The wrist of a transfer robot hangs on a 20 mm shaft through the forearm's tip, and 300 times a year a cheek is needed that ties the shaft's near end to the wrist housing. Seen from the shaft's centre, the housing has a flat face with M5 threads 59 and 99 mm forward and 11 mm down; a 28 mm spacer on the shaft, made up with a shim, ends flush with that face, and a slotted nut 32 mm across clamps the cheek against it from outside, on a thread that begins 3.6 mm out from the face. The forearm's side lies 3.5 mm behind the face, the cheek carries up to 1.1 kN in its own plane during an emergency stop, and the motor's leads, which hang past it in oil mist, must be tied to it about 73 mm forward and 7 mm up, where a pocket 3 mm deep in the housing's face leaves room for the tie.

Shimmed spacer and housing end in one plane, so the cheek can be a flat plate. S235, 6 mm thick, is laser-cut, then reamed and drilled in a jig, tumbled and powder-coated with its contact faces masked.

The shaft's hole is reamed to 20 mm, because it locates the shaft's end. The shaft's thread takes up the outer 2.4 mm of it, so at 1.1 kN the other 3.6 mm bear 1,100/(20 × 3.6) = 15 MPa, which is still little for S235. Round it the plate has a 33 mm radius, which gives the 32 mm nut a full seat. From there the outline narrows in a curve to a tail that covers both screws.

The screw holes are 5.5 mm, so the plate finds its place on the shaft before it is tightened. That also means the two screws hold by friction alone, and an emergency stop still has to show that they don't slip.

Two 4 mm holes, 24 mm apart, take a cable tie for the leads.

The part in build123d (millimetres):

```python
"""Side plate, lying flat with its housing side on z = 0. The origin is the shaft's centre; forward is -x, and up is +y."""

import math
from collections import namedtuple
from build123d import *

def polar(r, angle, about=(0, 0)):
    return (about[0] + r * math.cos(math.radians(angle)), about[1] + r * math.sin(math.radians(angle)))


def corners_of(a, b, about=(0, 0)):
    return [(about[0] + i * a, about[1] + j * b) for i, j in ((1, 1), (-1, 1), (-1, -1), (1, -1))]


LEAD = 0.5  # lead-in chamfer of seats and shafts
CLEAR = {3: 3.4, 4: 4.5, 5: 5.5, 6: 6.6, 8: 9, 10: 11, 12: 13.5}
WRIST_BEARING = (20, 47, 15.25, 14, 12)
SIDE_PLATE_T, SIDE_PLATE_SCREWS, TIE_HOLES = 6, [(-99, -11), (-59, -11)], [(-61, 7), (-85, 7)]
SIDE_PLATE = [(0, 0, 33), (-41, 34, -20), (-104, 8, 6), (-104, -16, 6), (-34, -42, -20)]
WAYS = {"+X": (1, 0, 0), "-X": (-1, 0, 0), "+Y": (0, 1, 0), "-Y": (0, -1, 0), "+Z": (0, 0, 1), "-Z": (0, 0, -1)}


def side(y):
    """A sketch plane for (x, z) at y. It faces -y."""
    return Plane.XZ.offset(-y)


def level(z):
    return Plane.XY.offset(z)


def spans(circles, inset=0):
    """The straights of a belt run anticlockwise round circles (x, y, r); it passes inside those with a negative r."""
    out = []
    for (x0, y0, r0), (x1, y1, r1) in zip(circles, circles[1:] + circles[:1]):
        way = math.degrees(math.atan2(y1 - y0, x1 - x0) - math.asin((r1 - r0) / math.hypot(x1 - x0, y1 - y0)))
        out.append((polar(r0 - inset, way - 90, (x0, y0)), polar(r1 - inset, way - 90, (x1, y1)), way))
    return out


def belt(circles, inset=0):
    """The face inside that belt."""
    runs, edges = spans(circles, inset), []
    for (x, y, r), (_, start, way_in), (end, stop, way_out) in zip(circles, runs[-1:] + runs, runs):
        if r:
            turn = (way_out - way_in) % 360 if r > 0 else -((way_in - way_out) % 360)
            edges.append(Edge.make_three_point_arc(start, polar(r - inset, way_in + turn / 2 - 90, (x, y)), end))
        edges.append(Edge.make_line(end, stop))
    return Face(Wire(edges))


def pad(w, h, r, at=(0, 0)):
    return [(*spot, r) for spot in corners_of(w / 2 - r, h / 2 - r, at)]


def point(face, at, spot):
    """The point at a spot of the plane that lies square to face, at the coordinate at."""
    out = list(spot)
    out.insert("XYZ".index(face[1]), at)
    return Vector(*out)


Cut = namedtuple("Cut", "name kind face at spots d depth more")


def drilled(name, face, at, spots, d, depth, through=True):
    return Cut(name, "drill", face, at, spots, d, depth, {"through": through})


def reamed(name, face, at, spots, d, depth, through=True):
    return Cut(name, "ream", face, at, spots, d, depth, {"through": through})


def machine(cuts):
    tools = []
    for cut in cuts:
        inward = -Vector(WAYS[cut.face])
        for spot in cut.spots:
            top = point(cut.face, cut.at, spot)
            if cut.kind == "flat":
                plane = {"X": Plane.YZ.offset, "Y": side, "Z": level}[cut.face[1]](cut.at)
                tools.append(Solid.extrude(plane * belt(pad(*cut.d, spot)), inward * cut.depth))
                continue
            r, core, lead = cut.d / 2, cut.more.get("island", 0) / 2, LEAD * cut.more.get("seat", False)
            profile = [(core + lead, 0), (r + lead, 0), (r, lead), (r, cut.depth), (core, cut.depth), (core, lead)] if core else [(0, 0), (r + lead, 0), (r, lead), (r, cut.depth), (0, cut.depth)]
            if core:
                profile[0] = (core - lead, 0)
            if cut.kind == "tap" and not cut.more["through"]:
                pilot, floor = r - cut.more["pitch"] / 2, cut.depth + 2.5 * cut.more["pitch"]
                profile[-1:] = [(pilot, cut.depth), (pilot, floor), (0, floor)]
            if cut.kind == "drill" and not cut.more["through"]:  # the drill's point
                profile[-1] = (0, cut.depth + 0.3 * cut.d)
            if cut.kind == "ream" and not cut.more["through"]:  # the drill goes deeper than the reamer
                pilot = r - (0.1 if cut.d < 12 else 0.15)
                profile[-1:] = [(pilot, cut.depth), (pilot, cut.depth + 1), (0, cut.depth + 1)]
            section = Face(Wire.make_polygon(list(dict.fromkeys(profile))))
            tools.append(Plane(top, z_dir=inward) * Solid.revolve(Plane.XZ * section, 360, Axis.Z))
    if tools:
        add(tools, mode=Mode.SUBTRACT)


SIDE_PLATE_CUTS = [reamed("wrist shaft", "+Z", SIDE_PLATE_T, [(0, 0)], WRIST_BEARING[0], SIDE_PLATE_T), drilled("screws", "+Z", SIDE_PLATE_T, SIDE_PLATE_SCREWS, CLEAR[5], SIDE_PLATE_T),
                   drilled("cable tie", "+Z", SIDE_PLATE_T, TIE_HOLES, 4, SIDE_PLATE_T)]
outline = belt(SIDE_PLATE)
thick = SIDE_PLATE_T
holes = ()
windows = ()
cuts = SIDE_PLATE_CUTS
edge = 0

with BuildPart() as plate:
    extrude(outline, thick, dir=(0, 0, 1))
    if edge:
        chamfer(plate.faces().filter_by(Plane.XY).edges(), edge)
    for spots, d in holes:
        with Locations(*spots):
            Cylinder(d / 2, 3 * thick, mode=Mode.SUBTRACT)
    for window in windows:
        extrude(window, thick, dir=(0, 0, 1), mode=Mode.SUBTRACT)
    machine(cuts)

result = plate.part
```
